A delivery vehicle's load rests on two side rails that stand well outside its main rails. Cross members must carry them.

Heights are from the main rails' underside, widths from the centre line.
1. Main rails: tubes 40 wide, 50 high, with 4 mm walls, centred at ±200 mm.
2. Side rails: 50 wide, 40 high, centred at ±472 mm, underside at +80 mm.
3. The deck's sheet lies above. Its underside is at +50 mm out to 315 mm, then slopes up to +120 mm at 425 mm.
4. Cables run lengthwise between the main rails in two bundles, 19 to 149 mm either side of the centre and from +7 to +31 mm.
5. Each side rail presses on each member with 1 kN at rest, and 2.5 times that in a bump.
6. 600 members a year, three to a vehicle, welded into a steel frame.

Each side is a cantilever, so the member should be deep at the main rail and shallow at its tip. One plate across the full width does both sides and needs no joint in the middle. Laser-cut S235, 5 mm thick, suits the welded frame.

The plate hangs 41 mm below the main rails, which makes it 91 mm deep at their outer faces. In a bump the moment there is 2.5 kN x 252 mm = 630 N m. Divided by 5 x 91² / 6 that gives 91 MPa, against a yield of 235.

Two notches fit the main rails with 0.2 mm each side. They leave 41 mm of plate under each rail, where the moment is 2.5 kN x 272 mm = 680 N m. Alone, that strip would yield, at 680 N m / (5 x 41² / 6) = 485 MPa. So the notches' sides must be welded to the rails over their full height. Then the rails' top walls take the pull across: 680 N m / 68 mm = 10 kN, or 83 MPa over 30 mm of a 4 mm wall. Outside, the top edge follows the deck's slope, and a step carries each side rail from below and along its inner face. At the step's root, 23 mm deep, 2.5 kN x 25 mm gives at most 140 MPa. Two rounded windows, 150 x 40 mm, let the cables through. Edge strip, which the model leaves out, keeps the cables from chafing. The windows leave 15 mm of plate above and 36 mm below, so the top edge sees 680 N m x 53.7 mm / 248 000 mm⁴ = 147 MPa.

The model, in FreeCAD:

```python
"""Deck rib. A cantilever to each side rail, 91 deep where it leaves the main rail.
z is measured from the ground, which lies 473 below the main rails' underside."""

import math

import FreeCAD as App
import Part
from FreeCAD import Vector

HALF = 500  # half the body's width
BOND = 0.15
COVER = 3
RAIL_X, RAIL_Z, DECK_FLOOR = 200, 473, 523  # main rails: middle, underside, top
LOCK_X = HALF - COVER - BOND - 25
SIDE_RAIL_Z, DECK_Z, DECK_SHEET = 553, 595, 2
DECK_SLOPE = (425, 315)  # x where the recess begins, and where it reaches its floor
RIB = 5
SIDES = (-1, 1)


def outline(corners):
    """A face in the XZ plane through corners (x, z) or (x, z, radius)."""
    points = [Vector(c[0], 0, c[1]) for c in corners]
    bends = []  # start, middle and end of each corner
    for i, corner in enumerate(corners):
        point = points[i]
        radius = corner[2] if len(corner) > 2 else 0
        if not radius:
            bends.append((point, point, point))
            continue
        back = (points[i - 1] - point).normalize()
        on = (points(i + 1) if callable(points) else points[(i + 1) % len(points)]) - point
        on.normalize()
        half_angle = back.getAngle(on) / 2
        reach = radius / math.tan(half_angle)
        middle = point + (back + on).normalize() * (radius / math.sin(half_angle) - radius)
        bends.append((point + back * reach, middle, point + on * reach))

    edges = []
    for i, (start, middle, end) in enumerate(bends):
        edges.append(Part.LineSegment(bends[i - 1][2], start).toShape())
        if start != end:
            edges.append(Part.Arc(start, middle, end).toShape())
    return Part.Face(Part.Wire(edges))


def window(u, v, radius=0):
    return outline([(u[0], v[0], radius), (u[1], v[0], radius), (u[1], v[1], radius), (u[0], v[1], radius)])


def both(half):
    """The corners of one half, and their mirror image."""
    return [*half, *((-c[0], *c[1:]) for c in reversed(half) if c[0])]


top = DECK_Z - DECK_SHEET
thickness = Vector(0, RIB, 0)
rib = outline(both([(DECK_SLOPE[1] + 18, DECK_FLOOR, 50), (DECK_SLOPE[0] + 2, top - 1), (LOCK_X - 25.2, top - 1), (LOCK_X - 25.2, SIDE_RAIL_Z), (LOCK_X + 15, SIDE_RAIL_Z),
                    (LOCK_X + 15, 542, 5), (405, 517, 12), (395, 470, 20), (250, 432, 30)])).extrude(thickness)
for side in SIDES:
    rib = rib.cut(window((side * RAIL_X - 20.2, side * RAIL_X + 20.2), (RAIL_Z, DECK_FLOOR + 5)).extrude(thickness))
    rib = rib.cut(window((side * 15, side * 165), (468, 508), 15).extrude(thickness))

result = rib.removeSplitter()
Part.show(result)
```
